This part holds the steering bearings, gearmotor and sensors of a robotic mower's rear wheel in a dry tub. Heights count from the tub's floor, x (forward) and y from the steering axis. Two 25 × 37 × 7 bearings stand at 7 and 29 mm. The floor has a 42.2 mm recess from 3.5 to 8 mm, and holes for 3.9 mm screws from below at (-15, ±25), (11, 32) and (45, -27). The gearmotor's face is at 33 mm, facing up, with its 10 mm boss at (38, 0) and M3 threads at (29 and 47, -9 and 24). Sensor boards need 2.9 mm screws at (±11, -43), height 49.5, and (±11, 32), height 59. The gear, 29.5 mm in radius, runs from 40.5 mm up; a 4 mm peg below it, at radius 22.5 to the rear, must stop just past ±95° against 4 N m. The wheel may be pushed sideways with 50 N, 143 mm below the floor. We make 30,000 a year.

The side push loads the lower bearing with 50 × 175.5 / 22 = 400 N, so both bearings sit in one stiff barrel. Glass-filled nylon, injection moulded, lets barrel, motor plate, legs and sensor posts be one piece.

The barrel is 42 mm across and centres itself in the floor's recess. An inner shoulder separates the bearings; one is pressed in from each end. Nylon grips a steel ring only with a tight fit, so the seats are moulded with stock and then bored to 36.96 mm.

The 3 mm plate carries the motor underneath and leaves its top free for the gear. Four legs take the floor screws. Two 4 mm pegs at ±69° meet the gear's peg at about 100°. There 4 N m gives 178 N, which bends a peg's root with about 57 MPa when they touch at mid-height. The sensor posts stay 1 mm clear of the teeth.

The part in CadQuery (millimetres):

```python
"""Steering housing. Z counts from the ground, 143 mm below the tub's floor."""

import math
import cadquery as cq

SIDES = (-1, 1)
WALL = 3
DRAFT, PIN_DRAFT = 1, 0.6  # degrees
BIG_PILOT = 3.15
BIG_BOSS = 8
SMALL_PILOT = 2.35
SMALL_BOSS = 6.2
M3_CLEAR = 3.4
TUB_PARTING = 143
HALL_HOLES = [(-11, -12), (11, -12)]
KINGPIN_BEARING = (25, 37, 7)  # 6805
KINGPIN_BEARINGS_Z = (150, 172)
STEER_PLATE, STEER_PLAN = 179, [(-25, -48), (20, -48), (55, -33), (55, 38), (-25, 38)]
STEER_BARREL = 42
STEER_BARREL_FOOT = 146.5
GEAR_MODULE, GEAR_TEETH, PINION_TEETH, GEAR_Z = 1, 57, 19, (183.5, 190.5)
KINGPIN_SEAT = KINGPIN_BEARING[1] - 0.04
STEER_STOP_R, STEER_STOP_D, STEER_STOP_ANGLE = 22.5, 4, 69  # pegs that meet just past the range, and spare the wheel's lead
PINION_X = GEAR_MODULE * (GEAR_TEETH + PINION_TEETH) / 2
STEER_LEGS, STEER_HALL, DROP_HALL = [(-15, -25), (-15, 25), (11, 32), (45, -27)], (0, -31, 192.5), (0, 20, 202)
WORM_SCREWS = [(x, y) for x in (9, -24) for y in (-9, 9)]


def lean(height, degrees=DRAFT):
    return abs(height) * math.tan(math.radians(degrees))


def polar(r, degrees):
    return r * math.cos(math.radians(degrees)), r * math.sin(math.radians(degrees))


def post(x, y, z0, z1, d, draft=0.0):
    """A round post of diameter d at z0 that widens toward z1 by the draft."""
    start, way = cq.Vector(x, y, z0), cq.Vector(0, 0, z1 - z0)
    if not draft:
        return cq.Solid.makeCylinder(d / 2, abs(z1 - z0), start, way)
    end = d / 2 + math.copysign(lean(z1 - z0, draft), draft)
    return cq.Solid.makeCone(d / 2, end, abs(z1 - z0), start, way)


def cored(x, y, mouth, end, d):
    """The hole that a core pin leaves: it narrows from its mouth."""
    return post(x, y, mouth, end, d, -PIN_DRAFT)


def rib(x, y, tip, root, thick=1.6):
    """A rib from the barrel to the leg at x, y."""
    length, grow = 0.2 * math.hypot(x, y), 2 * lean(root - tip, 0.7)
    return (
        cq.Workplane(cq.Plane(origin=(x * 0.8, y * 0.8, tip), xDir=(x, y, 0), normal=(0, 0, 1)))
        .rect(length, thick)
        .workplane(offset=root - tip)
        .rect(length + grow, thick + grow)
        .loft(ruled=True)
    )


def steering_hall_seats():
    """The screw seats of the sensor boards of the steering angle and of the wheel's drop."""
    return [(u + way * x, v + way * y, z) for (u, v, z), way in ((STEER_HALL, 1), (DROP_HALL, -1)) for x, y in HALL_HOLES]


seat, width = KINGPIN_SEAT, KINGPIN_BEARING[2]
(z0, z1), under, foot = KINGPIN_BEARINGS_Z, STEER_PLATE - WALL, STEER_BARREL_FOOT

plan = cq.Wire.makePolygon([cq.Vector(x, y, STEER_PLATE) for x, y in STEER_PLAN], close=True)
plan = plan.fillet2D(4, plan.Vertices())
under_plan = plan.offset2D(-lean(WALL, 2))[0].translate(cq.Vector(0, 0, -WALL))
housing = cq.Workplane(obj=cq.Solid.makeLoft([plan, under_plan], True))

posts = [post(0, 0, foot, under + 1, STEER_BARREL, 0.7)]
posts += [post(x, y, TUB_PARTING, under + 1, BIG_BOSS, 0.7) for x, y in STEER_LEGS]
posts += [post(*polar(STEER_STOP_R, s * STEER_STOP_ANGLE), GEAR_Z[0] - 0.5, STEER_PLATE, STEER_STOP_D, 1) for s in SIDES]
posts += [post(x, y, z, STEER_PLATE - 1, SMALL_BOSS, 0.7) for x, y, z in steering_hall_seats()]
for p in posts:
    housing = housing.union(cq.Workplane(obj=p))
for x, y in STEER_LEGS[:2]:
    housing = housing.union(rib(x, y, z0 + 4, under + 1))

bore = (
    cq.Workplane("XZ")
    .polyline([
        (0, foot), (seat / 2 + 0.4, foot), (seat / 2, foot + 0.4), (seat / 2, z0 + width),
        (seat / 2 - 1.1, z0 + width), (seat / 2 - 1.3, z1), (seat / 2, z1), (seat / 2, STEER_PLATE - 0.4),
        (seat / 2 + 0.4, STEER_PLATE), (0, STEER_PLATE),
    ])
    .close()
    .revolve(360, (0, 0, 0), (0, 1, 0))
)
housing = housing.cut(bore)

holes = [cored(x, y, TUB_PARTING, under, BIG_PILOT) for x, y in STEER_LEGS]
holes += [cored(x, y, z, STEER_PLATE + 1, SMALL_PILOT) for x, y, z in steering_hall_seats()]
holes += [post(PINION_X, 0, under, STEER_PLATE, 10.1)]
holes += [post(PINION_X - y, -x, under, STEER_PLATE, M3_CLEAR) for x, y in WORM_SCREWS]
for h in holes:
    housing = housing.cut(cq.Workplane(obj=h))

result = housing
```
